This piece closes a hollow rotor arm from below and is one of the aircraft's two front landing points. Datum: rotor axis at the arm's rim, x outward, z up.

- Rim: z = 0 inboard to x = -48, rising to 4.5 at x = -53, then level to the fold axis at x = -70. Pod radius 9.4 mm, with a collar of 9.2 mm radius centred at x = 2.8; arm 12 mm wide, neck 8.6 mm. Inside, the pod is 16.7 mm across at the rim, the neck 6.0 mm and the eye at the fold axis 5.7 mm.
- The arm has 1.1 mm pilot holes at (9.1, ±3.6), at (-9.2, ±5.9) in 3.2 mm bulges, and at (-44.8, 0) in a 3.3 mm boss that comes down to the rim, with a 1.2 mm web toward the body above z = 4.7.
- At the fold axis it turns in a 6.2 mm socket, z = 0.8 to 3.4.
- An 8.5 mm motor, axis z = 5.8, lies in cradles at x = -12.2 and -28, which open downward. It must be held up in them, and its cooling air let out.
- A shaft head, 2.6 mm across, ends at z = 0.5; a gear turns above z = 2.3, and its 3.8 mm hub above z = 1.2.
- Two 1 mm leads leave the eye toward the body.

Ground is z = -35.5. Landing puts 7 N there from any side. We need 400,000 a year.

The leg decides this piece: 7 N at its tip puts 7 x 34.5 = 240 N mm into a thin plate. I mould plate, leg and trunnion as one in ABS, parted round the plate's edge. The leg tapers from 8.6 to 4.2 mm and is cored from above; halfway down, 7 x 17.5 / 23 mm³ gives about 5 MPa. It stands at x = 4.5, inside the four outer screws. There a raised floor thickens the 1.0 mm plate to 2.2 mm and pilots the cover in the pod, with a 4.6 mm hole round the shaft's head.

Two saddles under the cradles press the motor by 0.04 mm when the screws draw up. Three slots of 12 x 1.2 mm between them let the air out. Along the neck a raised loop, up to z = 6, stiffens the plate as the arm's lower flange; it is open at the eye for the leads. The trunnion is 6 mm across, 0.2 mm under its socket. Screw heads are countersunk.

The model, in FreeCAD:

```python
"""Front arm cover."""

import math
import FreeCAD as App
import Part
from FreeCAD import Vector

THIN = 1.0
RIB_DRAFT = 0.6
END_PLAY = 0.1
GRIP = 0.04
LEAD_IN = 0.3
SMALL_CLEAR = 1.6
SUNK_HEAD = 2.4
ARM_LENGTH = 70
RIM_Z = 35.5
STEP_X = -48  # where the underside rises to the neck
STEP_RUN, NECK_RIM, NECK_HALF = 5, 4.5, 4.3
BEAM_ROWS = [(-70, NECK_HALF, 10.5), (-62, NECK_HALF, 10.5), (-57, 4.5, 10.6), (-49, 5.9, 10.9), (-30, 6.1, 12), (-16, 6.1, 12.5), (-11, 6.1, 12.3), (-5, 6.1, 10.2)]  # x, half width, top
POD_R = 9.4
COLLAR_X = 2.8
COLLAR_R = 9.2
BULGE_X = -9.2
BULGE_Y = 5.9
BULGE_D = 3.2
SPLICE_X = STEP_X + 3.2
LEG_SCREWS = [(9.1, 3.6), (9.1, -3.6)]  # with those in the bulges, they stand all round the leg
COVER_SCREWS = [*LEG_SCREWS, (BULGE_X, BULGE_Y), (BULGE_X, -BULGE_Y), (SPLICE_X, 0)]
SPLICE_BOSS, STRAP_WIDE, STRAP_TOP = 3.3, 5.7, 6
ARM_VENT = (12, 1.2)
EYE_R = 5.2
TRUNNION_D = 6
TRUNNION_BORE = 3.4
TRUNNION_Z = (0.9, 12.7)
LEAD_WINDOW = (70, 1.4)
LEG_X, LEG_TOP_D, LEG_TIP_D = 4.5, 8.6, 4.2
MOTOR_D = 8.5
MOTOR_Z = 5.8
CRADLES = (-12.2, -28)
SHAFT_HEAD = (2.6, 0.7)


def lean(height, draft):
    return abs(height) * math.tan(math.radians(draft))


def polar(radius, angle):
    return radius * math.cos(math.radians(angle)), radius * math.sin(math.radians(angle))


def oblong(x, y, wide, long, radius=0):
    return [(x + i * wide / 2, y + j * long / 2, radius) for i, j in ((-1, -1), (1, -1), (1, 1), (-1, 1))]


def outline(corners, z=0, inset=0):
    """A wire through the anticlockwise corners (x, y, radius) of a convex shape, moved inward by inset."""
    spots, runs = [Vector(c[0], c[1], z) for c in corners], []
    for k, corner in enumerate(corners):
        come = (spots[k] - spots[k - 1]).normalize()
        go = (spots[(k + 1) % len(spots)] - spots[k]).normalize()
        turn = math.atan2(come.cross(go).z, come.dot(go))
        inward = Vector(-come.y - go.y, come.x + go.x, 0).normalize()
        spot = spots[k] + inward * (inset / math.cos(turn / 2))
        if len(corner) < 3 or not corner[2]:
            runs.append([spot])
            continue
        radius = corner[2] - inset
        reach, rise = radius * math.tan(turn / 2), radius * (1 / math.cos(turn / 2) - 1)
        runs.append([spot - come * reach, spot + inward * rise, spot + go * reach])
    edges = []
    for run, following in zip(runs, runs[1:] + runs[:1]):
        if len(run) == 3:
            edges.append(Part.Arc(*run).toShape())
        edges.append(Part.LineSegment(run[-1], following[0]).toShape())
    return Part.Wire(edges)


def slab(corners, root, tip, draft=RIB_DRAFT, inset=0):
    """A rib, block or pocket that narrows by its draft from root to tip."""
    return Part.makeLoft([outline(corners, root, inset), outline(corners, tip, inset + lean(tip - root, draft))], True, True)


def side_slab(corners):
    """A block right across the arm, from its (x, z) corners."""
    points = [Vector(x, -15, z) for x, z in corners]
    return Part.Face(Part.makePolygon(points + points[:1])).extrude(Vector(0, 30, 0))


def peg(x, y, root, tip, d, tip_d=None):
    """A boss or a cored hole, d across at its root and tip_d at its tip."""
    base, way = Vector(x, y, root), Vector(0, 0, math.copysign(1, tip - root))
    if tip_d is None:
        return Part.makeCylinder(d / 2, abs(tip - root), base, way)
    return Part.makeCone(d / 2, tip_d / 2, abs(tip - root), base, way)


def slot(x, y, z, long, wide, height):
    """An upright slot with round ends, long overall."""
    r, half = wide / 2, long / 2 - wide / 2
    a, b = Vector(x - half, y - r, z), Vector(x + half, y - r, z)
    c, d = Vector(x + half, y + r, z), Vector(x - half, y + r, z)
    wire = Part.Wire([
        Part.LineSegment(a, b).toShape(),
        Part.Arc(b, Vector(x + half + r, y, z), c).toShape(),
        Part.LineSegment(c, d).toShape(),
        Part.Arc(d, Vector(x - half - r, y, z), a).toShape(),
    ])
    return Part.Face(wire).extrude(Vector(0, 0, height))


def rim_line(below=0):
    """The arm's rim seen from the side, or a line that lies so far below it."""
    x = STEP_X
    return [(-80, NECK_RIM - below), (x - STEP_RUN - 0.4 * below, NECK_RIM - below), (x - 0.4 * below, -below), (16, -below)]


def lead_window():
    """The fan in which the motor's leads leave the arm's eye, and slide as the arm folds; strap() cuts it, raised, from the loop."""
    half, high = LEAD_WINDOW
    fan = slab([(0, 0), polar(8, 180 - half), (-8, 0), polar(8, 180 + half)], NECK_RIM - 1.5, NECK_RIM + high)
    return fan.translated(Vector(-ARM_LENGTH, 0, 0))


def strap():
    """A loop on the cover from the eye, where it opens for the leads, to round the splice's boss: with it, the cover is the lower flange of the arm's neck."""
    splice = SPLICE_X
    loop = oblong((splice - ARM_LENGTH) / 2, 0, splice + ARM_LENGTH + STRAP_WIDE, STRAP_WIDE, STRAP_WIDE / 2 - 0.05)
    part = slab(loop, -THIN / 2, STRAP_TOP)
    part = part.cut(slab(loop, -THIN / 2, STRAP_TOP, -RIB_DRAFT, (STRAP_WIDE - SPLICE_BOSS - END_PLAY) / 2))
    part = part.cut(lead_window().translated(Vector(0, 0, LEAD_WINDOW[1])))
    part = part.fuse(slab(oblong(splice - SPLICE_BOSS / 2 - 0.65, 0, 1.2, STRAP_WIDE - 1), -THIN / 2, NECK_RIM))
    return part.common(side_slab([*rim_line(THIN / 2), (16, 20), (-80, 20)])).removeSplitter()


def cover():
    """The plate that shuts an arm from below, and carries its lower trunnion."""
    edge, lip_d = [(x, half - 0.25) for x, half, _ in BEAM_ROWS], 2 * (POD_R - THIN) - 0.1
    points = [Vector(x, -y, -THIN) for x, y in edge] + [Vector(x, y, -THIN) for x, y in edge[::-1]]
    part = Part.Face(Part.makePolygon(points + points[:1])).extrude(Vector(0, 0, NECK_RIM + THIN))
    part = part.multiFuse([
        peg(0, 0, -THIN, NECK_RIM, 2 * POD_R),
        peg(COLLAR_X, 0, -THIN, NECK_RIM, 2 * (COLLAR_R - 0.05)),
        peg(-ARM_LENGTH, 0, -THIN, NECK_RIM, 2 * (EYE_R - 0.45)),
        peg(BULGE_X, BULGE_Y, -THIN, NECK_RIM, BULGE_D + 0.4),
        peg(BULGE_X, -BULGE_Y, -THIN, NECK_RIM, BULGE_D + 0.4),
    ]).removeSplitter()
    for y in (-2.6, 0, 2.6):
        part = part.cut(slot(sum(CRADLES) / 2, y, -THIN, *ARM_VENT, NECK_RIM + THIN))
    part = part.common(side_slab([*rim_line(THIN), *rim_line()[::-1]])).removeSplitter()

    # the trunnion, with a chamfered tip
    knee = TRUNNION_Z[0] + LEAD_IN
    trunnion = peg(-ARM_LENGTH, 0, TRUNNION_Z[0], knee, TRUNNION_D - 2 * LEAD_IN, TRUNNION_D)
    trunnion = trunnion.fuse(peg(-ARM_LENGTH, 0, knee, NECK_RIM - THIN, TRUNNION_D))
    part = part.fuse(strap()).fuse(trunnion)

    for x in CRADLES:  # saddles, which the screws draw against the motor
        saddle = Part.makeBox(1.2, 6, MOTOR_Z - 3, Vector(x - 0.6, -3, 0))
        motor = Part.makeCylinder(MOTOR_D / 2 - GRIP, 4, Vector(x - 2, 0, MOTOR_Z), Vector(1, 0, 0))
        part = part.fuse(saddle.cut(motor))

    # a lip pilots the cover in the pod; over a leg it is a full floor, which carries the leg's moment to the screws
    lip = peg(0, 0, 0, 1.2, lip_d, lip_d - 2 * lean(1.2, 5))
    part = part.fuse(lip.cut(peg(0, 0, 0, 1.2, SHAFT_HEAD[0] + 2)))

    part = part.fuse(peg(LEG_X, 0, -THIN, 0.5 - RIM_Z, LEG_TOP_D, LEG_TIP_D))
    part = part.fuse(peg(LEG_X, 0, 0.5 - RIM_Z, -RIM_Z, LEG_TIP_D, LEG_TIP_D - 1))
    part = part.cut(peg(LEG_X - 0.3, 0, 1.2, 2 - RIM_Z, LEG_TOP_D - 2.8, LEG_TIP_D - 2.4))

    part = part.cut(peg(-ARM_LENGTH, 0, 0, NECK_RIM, TRUNNION_BORE))
    for x, y in COVER_SCREWS:
        part = part.cut(peg(x, y, -THIN, 0, SMALL_CLEAR))
        part = part.cut(peg(x, y, -THIN, (SUNK_HEAD - SMALL_CLEAR) / 2 - THIN, SUNK_HEAD, SMALL_CLEAR))
    return part.removeSplitter()


result = cover()
Part.show(result)
```
